- Anyone must be able to stop a robot mower by pressing this cap on its hood. It carries a magnet down to a switch under the hood's closed wall.
- Heights are above the lawn, in mm, on one upright axis.
- Panel round it: bore 44.8 at z 233, widening upward by 0.6 degrees a side; its underside at z 233 is the upper stop. The panel's top is at about z 244 and slopes 7.5 degrees down toward the nose.
- Square sleeve in the hood: 10.3 wide at its floor, z 201, widening by 0.6 degrees a side up to z 234.
- Round well in the hood, about the sleeve: 52 across at its floor, z 217, widening upward by 1 degree a side.
- Spring: 24 outside, 21 inside, standing at z 217. It gives 5 N at 24 long and 9.7 N at 18.
- Magnet 6 x 3: 6 above the sleeve's floor at rest, on it when pressed.
- Rain, sun and grass dust; it must not jam when pressed at its edge.
- 4,000 a year.

Pressed at its rim, a wide cap tips and sticks, so the guiding is done by a long stem. It is 10 mm square at its tip, z 207, and sits 27 mm deep in the sleeve at rest. It has the sleeve's own 0.6 degree draft, so the play stays even along it: about 0.2 mm a side at rest and 0.15 mm pressed. The square also keeps the sloping top in line with the panel.

The tip meets the sleeve's floor after 6 mm, which is the lower stop. It holds the magnet in a 6.2 mm pocket.

A flange 49 mm across and 2 mm thick catches under the panel. Four ribs inside end at z 241 and seat the spring at its 24 mm length. The top stands about 7 mm above the panel, so it is still proud when pressed.

ASA keeps its colour outdoors. The piece is injection moulded in a plain two-part mould, with a wall of 2.2 mm at the side and up to 2.7 mm in the top round the stem. The stem is thicker: its wall grows from 2.4 mm above the magnet to 3.1 mm at the root, where the corners of the square are 4.8 mm thick, and 4 mm stand over the end of its core, so a sink mark is likely in the middle of the top. Before the mould is cut, the core should go 1.3 mm deeper, to z 248.3. That leaves 2.7 mm over it and makes the sink shallower, but the stem's corners stay thick and are still likely to show. A fine grain on the top would make them less plain.

The model, in CadQuery:

```python
"""Stop cap."""

import math
import cadquery as cq

TRIM_WALL = 2.2  # at the side; the top has 0.5 more
ROOT_R = 1.4  # where two moulded walls meet
DRAFT = 0.6  # on bosses, ribs and cored holes
MAGNET_D = 6
MAGNET_HIGH = 3
STOP_D = 44
STOP_TOP = 251
STOP_TILT = 7.5
STOP_FLANGE_Z = 233
STOP_TRAVEL = 6
STOP_STEM = 10
STOP_SEAT_Z = 241
SLEEVE_Z = 201


def tan(degrees):
    return math.tan(math.radians(degrees))


def post(d, z0, z1, draft=DRAFT):
    """A round boss or cored hole: d at z0, narrowing by the draft toward z1 (widening, if that is negative)."""
    high = abs(z1 - z0)
    cone = cq.Solid.makeCone(d / 2, d / 2 - high * tan(draft), high, cq.Vector(0, 0, z0), cq.Vector(0, 0, z1 - z0))
    return cq.Workplane(obj=cone)


def stem(z0, z1):
    """A drafted block with round upright corners: its sizes hold at z0, as for post."""
    grow = (z1 - z0) * tan(DRAFT)
    low = cq.Sketch().rect(STOP_STEM, STOP_STEM).vertices().fillet(1)
    high = cq.Sketch().rect(STOP_STEM + 2 * grow, STOP_STEM + 2 * grow).vertices().fillet(1 + grow)
    return (
        cq.Workplane("XY", origin=(0, 0, z0))
        .placeSketch(low, high.moved(cq.Location(cq.Vector(0, 0, z1 - z0))))
        .loft(ruled=True)
    )


def on_top(body):
    return body.rotate((0, 0, 0), (0, 1, 0), STOP_TILT).translate((0, 0, STOP_TOP))


def make_stop_cap():
    r, high, tip = STOP_D / 2, STOP_TOP + 5, SLEEVE_Z + STOP_TRAVEL

    ceiling = cq.Workplane("XY", origin=(0, 0, -TRIM_WALL - 0.5)).circle(40).extrude(20 + TRIM_WALL + 0.5)
    room = (
        post(STOP_D - 2 * TRIM_WALL + 0.3, STOP_FLANGE_Z - 3, high, 0.8)
        .cut(on_top(ceiling))
        .edges(">Z")
        .fillet(ROOT_R)
    )
    # square stem with the magnet, and four ribs that seat the spring
    thick = 1.5 / 2
    thin = thick - (high - STOP_SEAT_Z) * tan(DRAFT)
    ribs = (
        cq.Workplane("YZ")
        .polyline([(-thin, STOP_SEAT_Z), (thin, STOP_SEAT_Z), (thick, high), (-thick, high)])
        .close()
        .extrude(r, both=True)
    )
    room = room.cut(stem(tip, high)).cut(ribs).cut(ribs.rotate((0, 0, 0), (0, 0, 1), 90))

    dish = (
        cq.Workplane("XZ")
        .polyline([(0, 0), (10, -0.1), (17, -0.5), (19.5, -1.1), (21, -2.2), (23.5, -6.5), (40, -6.5), (40, 15), (0, 15)])
        .close()
        .revolve(360, (0, 0, 0), (0, 1, 0))
    )
    magnet = cq.Workplane("XY", origin=(0, 0, tip)).circle((MAGNET_D + 0.2) / 2).extrude(MAGNET_HIGH)
    return (
        post(STOP_D + 0.2, STOP_FLANGE_Z, high, 0.8)
        .cut(on_top(dish))
        .union(post(STOP_D + 5, STOP_FLANGE_Z, STOP_FLANGE_Z - 2, 1))
        .union(stem(tip, STOP_FLANGE_Z))
        .cut(room)
        .cut(magnet)
        .cut(post(MAGNET_D - 0.6, tip, STOP_TOP - 4))
    )


result = make_stop_cap()
```
